A charging dock for a floor robot needs an outer wall between its base and a dark cover. Datum: the middle of the dock on the floor, y toward the wall. The base's top is at z 6; on it stands a ridge 2 mm high, which follows a round-ended outline of 158.2 by 44.2 mm as far as x ±70. The cover, drawn down by two screws inside, where its bosses meet the base's towers at z 68, continues the wall's outline up to 150 by 46 mm at z 88. Infrared beams leave toward the robot above z 40, so the front above z 36 belongs to the cover; the back may rise to z 83. An overrunning robot pushes with up to 29 N on the middle of the front, at z 20. Visible in living rooms; 50,000 a year.

The part is seen more than it is loaded, so it is a plain ABS shell with a 2 mm wall, open above and below.

It has round ends and measures 163 by 49 mm at the foot, tapering toward the cover's 150 by 46 mm. The foot's inside then stands 0.4 mm outside the base's ridge, which locates it and takes 17 N of the robot's push; the rest falls on the front's upper edge. The taper is 4.5° at the ends and 1° at front and back, so the mould needs no further draft, but for 0.6° in the front edge's rebate.

The upper edge lies at z 36 in front and at z 83 behind, joined by a steep, rounded step on each flank. The cover follows the same line and is meant to clamp the shell on the base, so the shell needs no bosses and can't show sink marks. Core and cavity meet along that edge; in front the cavity reaches down into the rebate, which widens upward to release it. The gate is at the foot of the back, which faces the wall.

The robot strikes 12 mm above the ridge's top, so the front's upper edge, 28 mm above it, must hold 29 × 12 / 28 = 12 N; an edge that only butts against the cover can be pushed in behind it. Along the straight of the front the shell's edge therefore has a rebate on its inside, 100 mm long, 1 mm wide and 2 mm deep.

Two things are asked of the cover's designer. The cover needs a lip that enters the rebate and backs the shell's edge: 99 mm long, 0.8 mm thick, flush with the cover's inside, and 1.7 mm deep, so that it stays off the rebate's floor and the edges still meet. Without it the rebate holds nothing. The cover's bosses must also end 0.5 mm higher, at z 68.5: at z 68 they meet the base's towers just as the cover's edge meets the shell, and a shell moulded slightly short stays loose. The model below is of the shell alone, without the cover's lip and bosses.

The model, in CadQuery:

```python
"""Dock body."""

import cadquery as cq

WALL, DRAFT = 2, 0.6
DOCK_TOP = (150, 46)
DOCK_FOOT = (163, 49)
DOCK_H = 88
DOCK_RIM = 83
DOCK_SILL = 36
DOCK_BASE_Z = 6
REBATE = (100, 1, 2)  # length, width and depth; takes the lip of the cover


def dock_skin(inset=0):
    """A tower with round ends that flares toward the floor."""
    return (
        cq.Workplane("XY", origin=(0, 0, DOCK_BASE_Z))
        .slot2D(DOCK_FOOT[0] - 2 * inset, DOCK_FOOT[1] - 2 * inset)
        .workplane(offset=DOCK_H - inset - DOCK_BASE_Z)
        .slot2D(DOCK_TOP[0] - 2 * inset, DOCK_TOP[1] - 2 * inset)
        .loft(ruled=True)
    )


def dock_face():
    """What of the tower is black: its top, and a window down its front."""
    return (
        cq.Workplane("YZ")
        .polyline([(60, DOCK_RIM), (-2, DOCK_RIM), (-9, DOCK_SILL), (-60, DOCK_SILL), (-60, 120), (60, 120)])
        .close()
        .extrude(120, both=True)
        .edges(cq.selectors.NearestToPointSelector((0, -2, DOCK_RIM)))
        .fillet(3)
        .edges(cq.selectors.NearestToPointSelector((0, -9, DOCK_SILL)))
        .fillet(12)
    )


def edge_rebate():
    """Along the inside of the front's upper edge; it widens upward, for the mould's cavity forms it."""
    length, width, deep = REBATE
    taper = (DOCK_FOOT[1] - DOCK_TOP[1]) / 2 * (DOCK_SILL - DOCK_BASE_Z) / (DOCK_H - DOCK_BASE_Z)
    y = taper - DOCK_FOOT[1] / 2 + WALL - width
    return (
        cq.Workplane("XY", origin=(0, y + width, DOCK_SILL + 1))
        .rect(length, 2 * width)
        .extrude(-(deep + 1), taper=DRAFT)
    )


body = dock_skin().cut(dock_skin(WALL)).cut(dock_face()).cut(edge_rebate())

result = body
```
